The lever of a small string tuner swings between two steel cheeks, and this pin is its axle. It is fitted by hand at a bench press and never removed.

- The cheeks are 0.6 mm thick with a 2.7 mm gap. One has a 1.6 mm hole, the other a 1.2 mm hole on the same axis.
- The lever is 2.5 mm thick with a 1.6 mm hole, and it must still swing freely after fitting.
- The pin carries up to 142 N across its axis, shared by the two cheeks. The lever swings by 15° in use.
- Up to 0.8 mm may stand out of each cheek, because the next tuner is close.
- Hands touch it, so it mustn't rust.
- 80,000 are needed a year.

Riveting is quick and permanent, but a plain rivet would draw the thin cheeks together and jam the lever. So the pin has a shoulder. Its 1.5 mm body passes through the larger hole and the lever, and stops against the inside of the far cheek. Only the 1.1 mm tail goes through the smaller hole, and the riveting squeezes that cheek alone.

The body is 3.3 mm long: one cheek plus the gap. That keeps the full 2.7 mm open for the 2.5 mm lever.

Soft C10C steel suits both cold heading from wire and upsetting the tail. At half the load each, the tail sees 71 N on 0.95 mm², or 75 MPa in shear.

Both finished heads are 2 mm across and 0.35 mm high, with rounded rims, well inside the 0.8 mm allowed. Gold plating is meant to keep off rust; how it stands the riveting is to be tested.

CAD program (FreeCAD, mm):

```python
"""Pivot pin."""

import FreeCAD as App
import Part
from FreeCAD import Vector

SHEET = 0.6
CHEEK_GAP = 2.7
PIN_D, PIN_PLAY, PIN_HEAD_D, PIN_HEAD_H, PIN_HEAD_R = 1.6, 0.1, 2, 0.35, 0.3
PIN_TAIL_D = 1.2  # the pin's shoulder takes the riveting, so the cheeks can't close on the lever
PIN_GRIP = CHEEK_GAP + 2 * SHEET

half = PIN_GRIP / 2
lower_head = Part.makeCylinder(PIN_HEAD_D / 2, PIN_HEAD_H, Vector(0, 0, -half - PIN_HEAD_H))
tail = Part.makeCylinder((PIN_TAIL_D - PIN_PLAY) / 2, SHEET, Vector(0, 0, -half))
shank = Part.makeCylinder((PIN_D - PIN_PLAY) / 2, PIN_GRIP - SHEET, Vector(0, 0, -half + SHEET))
upper_head = Part.makeCylinder(PIN_HEAD_D / 2, PIN_HEAD_H, Vector(0, 0, half))

pin = lower_head.multiFuse([tail, shank, upper_head]).removeSplitter()
rims = [e for e in pin.Edges if abs(e.CenterOfMass.z) > half + PIN_HEAD_H - 1e-4]
pin = pin.makeFillet(PIN_HEAD_R, rims)

result = pin
Part.show(result)
```
